This is the floor of a motor box on a folding drone, and also the foot on which that arm stands when it hangs folded, 7.5° from vertical.

Measure from the box's inner end, on its centreline. The box is 44 mm wide and ends at 89.8 mm. It takes M3 screws from below at 4.8 and 84.8 mm, 15 mm either side of the centreline. Inside, a 60 A speed controller, 62 x 38 mm, lies on the floor from 13.8 to 75.8 mm. Its M3 holes are at 20.8 and 68.8 mm, also 15 mm either side. It sheds its heat through its base, which should also meet outside air.

The ground is reached through a bought rubber cap for 38 x 3 mm strip, and the strip's end must lie at 163.5 mm. Each foot carries about 38 N standing; allow for the same force square to the strip when it is dragged. Outdoors and wet. 400 a year.

The part must conduct heat, close the box and reach the ground, and the rubber cap fixes the strip at 38 x 3 mm. One flat plate of 3 mm aluminium 6061 does all of it. It is laser-cut, countersunk and anodised, with no bend and no joint between floor and foot.

It is 44 mm wide under the box, then tapers over 14 mm to the 38 mm strip and ends at 163.5 mm. If the foot is dragged, 38 N acts about 79 mm beyond the outer screws, which makes 3.0 N m. Between and beside their countersinks at least 30 x 3 mm of plate remains, so the stress there is about 66 MPa, well below yield.

Under the controller are twelve slots, 20 x 2.5 mm, at 5 mm pitch. They open part of its base to the air, and the 2.5 mm bars between them carry heat into the plate. The slots end 10 mm from the centreline, clear of the screw heads.

All eight 3.4 mm holes are countersunk from below, so the underside is flush.

CAD program (FreeCAD, mm):

```python
"""Mount foot. x runs out along the arm from its hinge, so the box's inner end is at x = 402.2; z = 0 is the underside."""

import math
import FreeCAD as App
import Part
from FreeCAD import Vector

PIVOT_Z = 563
AXIS_Z = 23  # arm tube above its pivot
FOLD_STOP = 82.5
CLEAR = {3: 3.4, 4: 4.5}
SINK_D = 6.8  # countersink for ISO 10642 M3
BOX_X = 402
BOX_END = 492
BOX_W = 44
BOX_H = 30
BOX_SKIN = 3
BLOCK_T = 10
BLOCK_R = 2
BOX_PLAY = 0.2
BOX_LOW = AXIS_Z - BOX_H / 2
BOX_SCREW_Y = 15
BOX_SCREWS = [(x, y) for x in (BOX_X + BLOCK_T / 2, BOX_END - BLOCK_T / 2) for y in (-BOX_SCREW_Y, BOX_SCREW_Y)]
GRILLE_L, GRILLE_W, GRILLE_PITCH, GRILLE_SLOTS = 20, 2.5, 5, 12
FOOT_W, FOOT_TAPER = 38, 14
SHOE_WALL = 1.5
ESC_X = 416
ESC_L = 62
ESC_MIDDLE, ESC_SCREWS = ESC_X + ESC_L / 2, [(x, y) for x in (-24, 24) for y in (-BOX_SCREW_Y, BOX_SCREW_Y)]
FLOOR_SCREWS = BOX_SCREWS + [(ESC_MIDDLE + x, y) for x, y in ESC_SCREWS]


def sin(a):
    return math.sin(math.radians(a))


def cos(a):
    return math.cos(math.radians(a))


FOOT_END = round((PIVOT_Z - BOX_SKIN / 2 - SHOE_WALL + (BOX_LOW - BOX_SKIN / 2) * cos(FOLD_STOP)) / sin(FOLD_STOP), 1)


def rod(d, a, b):
    """A cylinder from a to b."""
    a, b = Vector(*a), Vector(*b)
    return Part.makeCylinder(d / 2, (b - a).Length, a, b - a)


def countersink(at, way):
    return Part.makeCone(SINK_D / 2, 1, SINK_D / 2 - 1, Vector(*at), Vector(*way))


def slot(x):
    """A grille slot along y, centred at x, through the plate."""
    r = GRILLE_W / 2
    h = GRILLE_L / 2 - r
    a, b = Vector(x + r, -h, 0), Vector(x + r, h, 0)
    c, d = Vector(x - r, h, 0), Vector(x - r, -h, 0)
    wire = Part.Wire([
        Part.LineSegment(a, b).toShape(),
        Part.Arc(b, Vector(x, h + r, 0), c).toShape(),
        Part.LineSegment(c, d).toShape(),
        Part.Arc(d, Vector(x, -h - r, 0), a).toShape(),
    ])
    return Part.Face(wire).extrude(Vector(0, 0, BOX_SKIN))


MOUNT_START = BOX_X + BOX_PLAY
foot = True
drilled = True

edge = [(MOUNT_START, BOX_W / 2), (BOX_END, BOX_W / 2)] + [(BOX_END + FOOT_TAPER, FOOT_W / 2), (FOOT_END, FOOT_W / 2)] * foot
points = [Vector(x, -y, 0) for x, y in edge] + [Vector(x, y, 0) for x, y in edge[::-1]]
plate = Part.Face(Part.makePolygon(points + points[:1])).extrude(Vector(0, 0, BOX_SKIN))

# upright edges at the two ends
ends = [
    e for e in plate.Edges
    if abs(e.CenterOfMass.z - BOX_SKIN / 2) < 1e-4
    and min(abs(e.CenterOfMass.x - x) for x in (edge[0][0], edge[-1][0])) < 1e-4
]
plate = plate.makeFillet(BLOCK_R, ends)

cuts = [slot(ESC_MIDDLE + (i - (GRILLE_SLOTS - 1) / 2) * GRILLE_PITCH) for i in range(GRILLE_SLOTS)]
for x, y in FLOOR_SCREWS * drilled:
    cuts.append(rod(CLEAR[3], (x, y, 0), (x, y, BOX_SKIN)).fuse(countersink((x, y, 0), (0, 0, 1))))

result = plate.cut(cuts).removeSplitter()
Part.show(result)
```
